In a robot's wrist, a short shaft joins a bevel gear to a spur gear. Measure along its axis from the apex of the bevel pair. The bevel gear's hub has an 18 mm bore from 21 to 54 mm. The spur gear's hub has an 18 mm bore from 86 to 120 mm. Both hubs are 30 mm outside where they face each other, carry the bearings, and have keyways for 6 x 6 x 25 keys. The bearings' middles are at 47.5 and 94.5 mm. The bevel teeth mesh at 21.7 mm, on a mean radius of 21.7 mm. An M5 set screw in the bevel gear's hub, a quarter turn from its keyway, bears on the shaft at 35.5 mm.

The shaft must hold the hubs at that distance, and the spur gear must come off from its outer end. Peak torque is 52 N m in both directions, at up to 2,600 rpm, in grease. The housing leaves a 47 mm bore between the hubs. Each wrist uses two, so 6,000 a year.

Two hubs, one distance: a 24 mm collar from 54 to 86 mm sets it, with a 3 mm shoulder for each hub. On both sides the shaft is 17.975 mm, an easy push fit in the 18 mm bores.

The keyseats are 3.5 mm deep, so I check the 14.5 mm core that is left: 16 x 52,000 / (π x 14.5³) = 87 MPa of shear. The key presses on its hub with about 120 MPa.

The bevel gear also bends the shaft. Its teeth push with 52,000 / 21.7 = 2,400 N, 25.8 mm outside the middle of their bearing, which makes 62 N m there and 62 × 40.5 / 47 = 53 N m where the shaft leaves the hub. On the same core that is 32 × 53,000 / (π × 14.5³) = 177 MPa, and with the shear √(177² + 3 × 87²) = about 230 MPa. Quenched and tempered 42CrMo4 yields at 750 MPa, so it takes all this.

The bending reverses with every turn, so fatigue counts too. It is worst in the corner at the collar, just past the keyseat, where the shaft has its full 18 mm: 32 × 53,000 / (π × 18³) = 93 MPa, or about 280 MPa with a factor of 3 for the sharp corner and the keyseat's end. Turned from this steel, the shaft bears about 350 MPa without end, so there is still room for reversing loads at peak torque.

It is turned from bar, then the two keyseats are milled on the same side in one clamping. The outer end stops at 119.5 mm, half a millimetre inside the spur gear's hub. A washer and an M6 screw in the shaft's end therefore clamp the hub against the collar and not the shaft itself. The bevel gear's set screw holds its hub against the collar's other side. Chamfers of 0.5 mm lead the hubs on. Oil is enough protection, as the shaft lives in grease.

The part in OpenSCAD (millimetres):

```openscad
// Cross shaft.

$fn = 96;

PITCH = 1;  // M6, coarse
ROD_KEY = [6, 6, 3.5, 2.8];  // DIN 6885 A: width, height, depth in shaft and in hub
KEY_L = 25;
LEAD_IN = 0.5;
PUSH = 0.025;
DRILL_POINT = 140;
SIDE_GEAR_Y = [104, 120];

SEAT_D = 18;
COLLAR_D = 24;
BOTTOM = 22;
COLLAR = [54, 86];
TOP = SIDE_GEAR_Y[1] - 0.5;
CROSS_KEYS = [39.5, 102];
TAP_D = 6;
TAP_DEPTH = 12;

eps = 0.01;


// The turned steps, with a lead-in chamfer on each free corner.
module cross_shaft() {
    r = (SEAT_D - PUSH) / 2;
    collar_r = COLLAR_D / 2;
    rotate_extrude()
        polygon([
            [0, BOTTOM],
            [r - LEAD_IN, BOTTOM],
            [r, BOTTOM + LEAD_IN],
            [r, COLLAR[0]],
            [collar_r - LEAD_IN, COLLAR[0]],
            [collar_r, COLLAR[0] + LEAD_IN],
            [collar_r, COLLAR[1] - LEAD_IN],
            [collar_r - LEAD_IN, COLLAR[1]],
            [r, COLLAR[1]],
            [r, TOP - LEAD_IN],
            [r - LEAD_IN, TOP],
            [0, TOP]
        ]);
}

module key_shape(w, length) {
    r = w / 2 - 0.01;
    offset(r = r)
        square([w - 2 * r, length - 2 * r], center = true);
}

module keyseat(d, z) {
    floor_x = d / 2 - ROD_KEY[2];
    translate([floor_x, 0, z])
        rotate([90, 0, 90])
            linear_extrude(d - floor_x)
                key_shape(ROD_KEY[0], KEY_L);
}

// A tapped hole, down from the origin: thread, then the core drill's run-out and point.
module tap(d, depth) {
    r = d / 2;
    core = (d - PITCH) / 2;
    drilled = depth + 2 * PITCH;
    rotate_extrude()
        polygon([
            [0, eps],
            [0, -drilled - core / tan(DRILL_POINT / 2)],
            [core, -drilled],
            [core, -depth],
            [r, -depth],
            [r, eps]
        ]);
}


difference() {
    cross_shaft();
    for (z = CROSS_KEYS)
        keyseat(SEAT_D, z);
    translate([0, 0, TOP])
        tap(TAP_D, TAP_DEPTH);
}
```
